- Needed: 200,000 a year, one in each walking toy. It works the tail rod from the hip shaft, and is also that shaft's left journal.
- Datum: shaft axis; heights outward from the toy's centre plane.
- Shaft: knurled 3.5 mm seat with a flat 0.5 deep, from a shoulder at 4.6, 4 mm across, to a step at 17.1.
- Bearing: nylon, bore 5.52 mm, from 12.0 to 16.8. About 27 N when a leg is held, at 81 rpm, greased.
- Rod: 2 mm thick, centred at 10.5, with an 11.1 mm eye. It needs a stroke of 5.4 mm. Seen from outside, the eye's centre leads the flat by 85 degrees anticlockwise.
- A gear 16.7 mm across turns on an axis 11.5 mm away, from 4.8 to 7.0. On the same axis a 4 mm post stands from 7.3 outward.

The neighbouring gear comes within 3.2 mm of the shaft axis. Past it the cam can only be a slim neck, 5.4 mm across, which leaves about 0.5 mm of air and 0.95 mm of wall round the shaft.

Beyond the gear comes the eccentric, 10.9 mm across and 2.7 mm off the axis, for the stroke of 5.4 mm. A flange 12.6 mm across stops the rod on the inner side; the bearing's end stops it on the other. At its furthest the flange reaches 9 mm from the axis, 0.5 mm short of the post.

The journal is 5.4 mm too. Over 4.8 mm of bearing, 27 N is 27/(5.4 x 4.8) = 1 MPa, light for greased acetal on nylon.

The bore is pressed on the knurl up to the shoulder, and its flat sets the angle without a jig. The bore's lead-in is only 0.1 mm, for a mouth of 3.48 + 2 x 0.1 = 3.68 mm and a seat 0.16 mm wide all round on the 4 mm shoulder. A lead-in of 0.3 mm would open the mouth to 4.08 mm, wider than the shoulder: only about 0.5 mm² at the flat would meet it, and elsewhere the steel edge would wedge into the thin neck. The short lead-in leaves 0.09 mm a side to start over the 3.5 mm seat, so the press must hold the cam central. The mould parts at the flange, so no slide is needed.

The model, in CadQuery:

```python
"""Tail cam."""

import math
import cadquery as cq

PLAY = 0.2  # running clearance of moulded pieces
KNURL_GRIP = 0.02  # of steel pins, before their knurl
PITCH = 15.0


def turned(point, angle, about=(0, 0)):
    """A point of the side view, turned anticlockwise about the origin and moved to about."""
    c, s = math.cos(math.radians(angle)), math.sin(math.radians(angle))
    return (about[0] + point[0] * c - point[1] * s, about[1] + point[0] * s + point[1] * c)


BOX_HALF = 16.8
JOURNAL_D = 5.4
CAM_SEAT_D = 3.5
SHAFT_FLAT = 0.5
CAM_SHOULDERS = (4.6, -8.2)
TAIL_CAM_D = 10.8
TAIL_THROW = 2.7
TAIL_ARM = 10.5
TAIL_ROD_T = 2.0
TAIL_ECCENTRIC = turned((TAIL_THROW, 0), 82)  # as it stands, with the tail straight
CRANK_ANGLE = -18.1  # of the left crank pin as it stands: both feet are on the floor


def flatted_bore(diameter, mouth, floor, way=1):
    """For a seat of the hip shaft, with its flat toward +x or -x, and a lead-in."""
    flat, lead = diameter / 2 - SHAFT_FLAT, 0.8
    r = (diameter - KNURL_GRIP) / 2
    # the round part's lead-in is short, so that the shaft's shoulder meets the rim all round
    hole = (
        cq.Workplane("XY")
        .polyline([(0, -mouth), (r + 0.1, -mouth), (r, -mouth - 0.1), (r, -floor), (0, -floor)])
        .close()
        .revolve(360, (0, 0, 0), (0, 1, 0))
    )
    land = (
        cq.Workplane("XY")
        .polyline([
            (way * (flat + 0.4), -mouth),
            (way * flat, -mouth - lead),
            (way * flat, -floor),
            (way * diameter, -floor),
            (way * diameter, -mouth),
        ])
        .close()
        .extrude(diameter, both=True)
    )
    return hole.cut(land)


centre, inner = turned(TAIL_ECCENTRIC, -CRANK_ANGLE - PITCH), TAIL_ARM - TAIL_ROD_T / 2 - PLAY

journal = (
    cq.Workplane("XZ")
    .workplane(offset=CAM_SHOULDERS[0])
    .circle(JOURNAL_D / 2)
    .extrude(BOX_HALF - CAM_SHOULDERS[0])
    .faces("<Y").edges().chamfer(0.3)
)
eccentric = (
    cq.Workplane("XZ")
    .workplane(offset=inner)
    .center(*centre)
    .circle((TAIL_CAM_D + 0.1) / 2)
    .extrude(TAIL_ROD_T + 2 * PLAY)
    .faces("<Y").edges().chamfer(0.3)
)
flange = (
    cq.Workplane("XZ")
    .workplane(offset=inner - 1)
    .center(*centre)
    .circle((TAIL_CAM_D + 1.8) / 2)
    .extrude(1)
)

cam = (
    journal
    .union(eccentric)
    .union(flange)
    .cut(flatted_bore(CAM_SEAT_D, CAM_SHOULDERS[0], BOX_HALF))
)

result = cam
```
